- Job: keep fingers and loose leads off the outer side of a toothed belt between a robot's gearmotor and its drive wheel.
- Datum: the wheel's axle and the flat face of the drive's carrier.
- The motor shaft lies 93.65 mm from the axle and shifts 1.5 mm either way to tension the belt.
- The belt's back runs at a radius of 33 mm round the axle and 17 mm round the motor shaft. The pulleys reach from 5 to 25 mm off the face.
- Round the motor shaft, four 10 mm washers sit on a 40 mm circle and shift with it.
- A 22 mm spacer turns on the axle. The wheel's inner side begins 30 mm off the face.
- Two M4 threads in the face, seen from the wheel with the motor up: 84 mm along the line to the motor and 38 mm to the right of it; 68 mm along and 38 mm to the left.
- It goes on after the belt. 40 a year.

There are 5 mm between pulleys and wheel, and the guard's outer wall has to share them. At 1.8 mm thick it leaves 1.7 mm to the pulleys and 1.5 mm to the wheel, so the guard stands 28.5 mm high.

It is a cup, open toward the carrier, so it slides over the finished belt drive. Its inside follows the belt. Round the axle the radius is 37.5 mm, 4.5 mm clear of the belt. Round the motor the washers decide: they reach 25 mm, plus 1.5 mm of shift, so I take 27 mm.

A 24 mm hole lets the spacer turn with 1 mm all round. Two lugs, 3 mm thick, reach out to the threads, where the screw heads clear the cup's side.

Sintered PA12 gives this thin cup without a mould, which forty a year wouldn't repay. It is left bare, as the guard is out of sight.

CAD program (build123d, mm):

```python
"""Belt guard."""

import functools
import math
from build123d import *

def sin(angle):
    return math.sin(math.radians(angle))


def cos(angle):
    return math.cos(math.radians(angle))


SIDES = (1, -1)
UP = (0, 0, 1)
ON_FLOOR = (Align.CENTER, Align.CENTER, Align.MIN)
CLEAR = {2: 2.4, 2.5: 2.9, 3: 3.4, 4: 4.5, 5: 5.5, 6: 6.6}
WHEEL_W = 40
TRACK = 410
WHEEL_X = (TRACK - WHEEL_W) / 2
CARRIER_X = 115
CARRIER_T = 40
PIVOT_D, PIVOT_FIT, PIVOT_HOLE, PIVOT_PLAY = 16, 0.03, 8.2, 0.3
BUSH_FLANGE_T = 1
PIVOT_L = CARRIER_T + 2 * BUSH_FLANGE_T + PIVOT_PLAY
BEARING = (15, 32, 9)
BEARING_GAP = 19
BEARING_LIP_D = 27
BEARING_SPAN = 2 * BEARING[2] + BEARING_GAP
SHAFT_D = 15
COLLAR_D = 19.5
COLLAR_L = 8
COLLAR_X = CARRIER_X + BEARING_SPAN
PULLEY_X = COLLAR_X + COLLAR_L
PULLEY_W = 20
SPACER_L = WHEEL_X - PULLEY_X - PULLEY_W
END_WASHER_T = 3
BELT_PITCH = 5
BELT_L = 340
MOTOR_TEETH = 20
WHEEL_TEETH = 40
MOTOR_PR, WHEEL_PR = (teeth * BELT_PITCH / (2 * math.pi) for teeth in (MOTOR_TEETH, WHEEL_TEETH))
BELT_RUN = BELT_L - math.pi * (MOTOR_PR + WHEEL_PR)
BELT_CENTRES = (BELT_RUN + math.sqrt(BELT_RUN ** 2 - 8 * (WHEEL_PR - MOTOR_PR) ** 2)) / 4
BELT_ANGLE = 22  # from upright
GUARD_WALL, GUARD_H, GUARD_R, GUARD_LUG, GUARD_LUG_T = 1.8, 28.5, (37.5, 27), (76, 38), 3  # GUARD_LUG: along the belt, and across it
BELT_FRAME = Location((0, 0, 0), -BELT_ANGLE)  # in a drive's side view: y from the axle to the motor
GUARD_SPOTS = [tuple((BELT_FRAME * Pos(side * GUARD_LUG[1], GUARD_LUG[0] + side * 8)).position)[:2] for side in SIDES]


def rod(diameter, low, high, mode=Mode.ADD):
    """A cylinder along z at each of the current locations."""
    with Locations((0, 0, low)):
        return Cylinder(diameter / 2, high - low, align=ON_FLOOR, mode=mode)


SPACERS = {  # outside, bore, length
    "outer": (BEARING[1] - 0.2, BEARING_LIP_D, BEARING_GAP), "inner": (COLLAR_D, SHAFT_D + 0.2, BEARING_GAP),
    "wheel": (COLLAR_D + 2.5, SHAFT_D + 0.2, SPACER_L), "end": (COLLAR_D, CLEAR[6], END_WASHER_T), "pivot": (PIVOT_D - PIVOT_FIT, PIVOT_HOLE, PIVOT_L)}


def round_two_wheels(large, small):
    """The outline of a band round the wheel's and the motor's pulley."""
    lean = math.degrees(math.asin((large - small) / BELT_CENTRES))
    a, b = (large * cos(lean), large * sin(lean)), (small * cos(lean), BELT_CENTRES + small * sin(lean))
    with BuildSketch(mode=Mode.PRIVATE) as outline:
        with BuildLine():
            Line(a, b)
            mirror(about=Plane.YZ)
            ThreePointArc(a, (0, -large), (-a[0], a[1]))
            ThreePointArc(b, (0, BELT_CENTRES + small), (-b[0], b[1]))
        make_face()
    return outline.sketch.moved(BELT_FRAME)


@functools.cache
def make_belt_guard():
    with BuildPart() as guard:
        extrude(round_two_wheels(*[radius + GUARD_WALL for radius in GUARD_R]), GUARD_H, dir=UP)
        with BuildSketch():
            for spot in GUARD_SPOTS:
                SlotCenterPoint((Vector(spot) + (BELT_FRAME * Pos(Y=GUARD_LUG[0])).position) / 2, spot, 11)
        extrude(amount=GUARD_LUG_T)
        extrude(round_two_wheels(*GUARD_R), GUARD_H - GUARD_WALL, dir=UP, mode=Mode.SUBTRACT)
        rod(SPACERS["wheel"][0] + 2, 0, GUARD_H, Mode.SUBTRACT)
        with Locations(GUARD_SPOTS):
            rod(CLEAR[4], 0, GUARD_LUG_T, Mode.SUBTRACT)
    return guard.part


result = make_belt_guard()
```
